- Inner wall of a forklift's hollow leg. It bears a mast track and holds the rack that drives the mast.
- Datum: front of truck y = 0, ground z = 0, in mm.
- Room: y = 18 to 2,192. It stands on a floor at z = 70; the track rests on it at z = 200.
- The track is a channel 150 high and 60 wide with 20 walls. A roller loads it with 27 kN anywhere.
- Rack: 20 thick, held by M8 screws at z = 114 and y = 175, 255, 685, 820, 1,290, 1,425, 1,855 and 1,935. It takes up to 12 kN lengthwise.
- End stop: 20 thick, two M10 screws at z = 180, y = 121 and 149.
- The screws enter from the bay; there is no reach behind.
- Indoors. 60 a year.

Since nobody can hold a nut behind it, the wall must carry the threads itself. At 12 mm of S355 it takes 10 mm of each screw, one and a quarter diameters of an M8 and one of an M10. Eight screws share the rack's 12 kN, 1.5 kN each.

The same thickness carries the track. A roller's 27 kN spreads through the 20 mm flange over about 40 mm of wall, which gives 56 MPa.

Two windows, 290 and 235 long and 80 high, are cut between the screw groups. The channel bridges the longer one by itself: 27 kN × 290 / 4 on 166,000 mm³ is 12 MPa. Their corners have R6.

Outline and windows are laser-cut from one plate, then the ten holes are drilled and tapped. It is painted with the frame.

The part in build123d (millimetres):

```python
"""Bay wall, drawn flat: X is the truck's y, Y is its height z, and Z is the wall's thickness."""

import math
from build123d import *

LENGTH = 2210
SKIRT_Z = 60
FLOOR_T = 10
WALL_T = 12
BAND_T = 6
LEG_Y0, LEG_Y1 = BAND_T + WALL_T, LENGTH - BAND_T - WALL_T
BAY_WINDOWS = [(350, 640), (885, 1120)]
RAIL_W = 150
REACH_Z = 275
RACK_MODULE = 3
RACK_Z = 100
RACK_PITCH = math.pi * RACK_MODULE
SHAFT_Y = 1922
RACK_Y = SHAFT_Y - 92 * RACK_PITCH
RACK_SCREWS, RACK_SCREW_Z = [s * d for s in (-1, 1) for d in (235, 370, 800, 880)], RACK_Z + 14
STOP_Y = 135
STOP_Z = 180
STOP_L = 56
STOP_SCREWS = [(STOP_Y + s * STOP_L / 4, STOP_Z) for s in (-1, 1)]
CUT = Mode.SUBTRACT


def panel(x0, x1, y0, y1, radius=0, mode=Mode.ADD):
    with Locations(((x0 + x1) / 2, (y0 + y1) / 2)):
        if radius:
            RectangleRounded(abs(x1 - x0), abs(y1 - y0), radius, mode=mode)
        else:
            Rectangle(abs(x1 - x0), abs(y1 - y0), mode=mode)


def holes(d, points):
    with Locations(*points):
        Circle(d / 2, mode=CUT)


with BuildPart() as p:
    with BuildSketch():
        panel(LEG_Y0, LEG_Y1, SKIRT_Z + FLOOR_T, REACH_Z - RAIL_W / 2)
        for y0, y1 in BAY_WINDOWS:
            panel(y0, y1, 95, 175, 6, CUT)
        holes(8, [(RACK_Y + d, RACK_SCREW_Z) for d in RACK_SCREWS])
        holes(10, STOP_SCREWS)
    extrude(amount=WALL_T)

result = p.part
```
